In a sorter for 300 mm wafers, each wafer rests on three small supports, both on the robot's fork and on the aligner's turntable. One support shall serve both places.

- Wafer: 0.775 thick, 128 g. At most 10 mm² of its back may be touched, all three supports together.
- Friction alone carries it sideways, at up to 0.25 g.
- Fork: alumina ceramic blade 2.2 thick with 3.1 mm through holes. Nothing may stand out below, and blade and supports together must stay under 3.5.
- Turntable: anodised aluminium with 3.1 mm holes, 3 deep, their middles 5 from its edge.
- The supports must not scratch silicon, shed particles into ISO class 1 air or hold a charge.
- They are wiped with alcohol and water, at 20 to 25 °C.
- Six per machine, 240 a year.

The contact limit decides the shape. A flat head 6 across would touch 3 x 28.3 = 85 mm². So the head slopes up to a land only 1.6 across: 3 x π x 0.8² = 6.0 mm². 

The head stands 0.5 high, so blade and pad make 2.7, under the 3.5 allowed. Its 6 mm width gives glue a seat round the hole, and on the turntable it ends 2 inside the edge.

The stem is 3 across, with 0.05 a side for glue, and 2 long. It ends 0.2 short of the blade's underside and fits the turntable's holes too.

PEEK is softer than silicon and stands alcohol and water. Its dissipative grade spreads charge, but this needs a way out: plain alumina and anodising both insulate, and between them the pads would hold their charge, whatever the glue. So the fork's designer is asked to make the blade of a dissipative grade of alumina, in the same sizes, and the turntable's designer to keep its three 3.1 mm holes free of anodising. The pads are glued into both with conductive epoxy. Whether the charge then drains past the glue to earth is to be tested. At 240 a year the pads are turned from rod, with no mould. At 0.25 g the wafer needs a friction coefficient of 0.25, which is to be tested.

The model, in FreeCAD:

```python
"""Wafer pad, glued in with conductive epoxy. Three lands of 1.6 touch less than 0.01% of the wafer's back."""

import FreeCAD as App
import Part
from FreeCAD import Vector

PAD_H = 0.5
PAD_D = 6
PAD_STEM_D = 3
PAD_STEM = 2


def turned(profile):
    """A profile of (radius, z) corners revolved about z."""
    points = [Vector(r, 0, z) for r, z in profile]
    face = Part.Face(Part.makePolygon(points + points[:1]))
    return face.revolve(Vector(0, 0, 0), Vector(0, 0, 1), 360)


result = turned([(0, -PAD_STEM), (PAD_STEM_D / 2, -PAD_STEM), (PAD_STEM_D / 2, 0), (PAD_D / 2, 0), (PAD_D / 2, PAD_H / 2), (0.8, PAD_H), (0, PAD_H)])
Part.show(result)
```
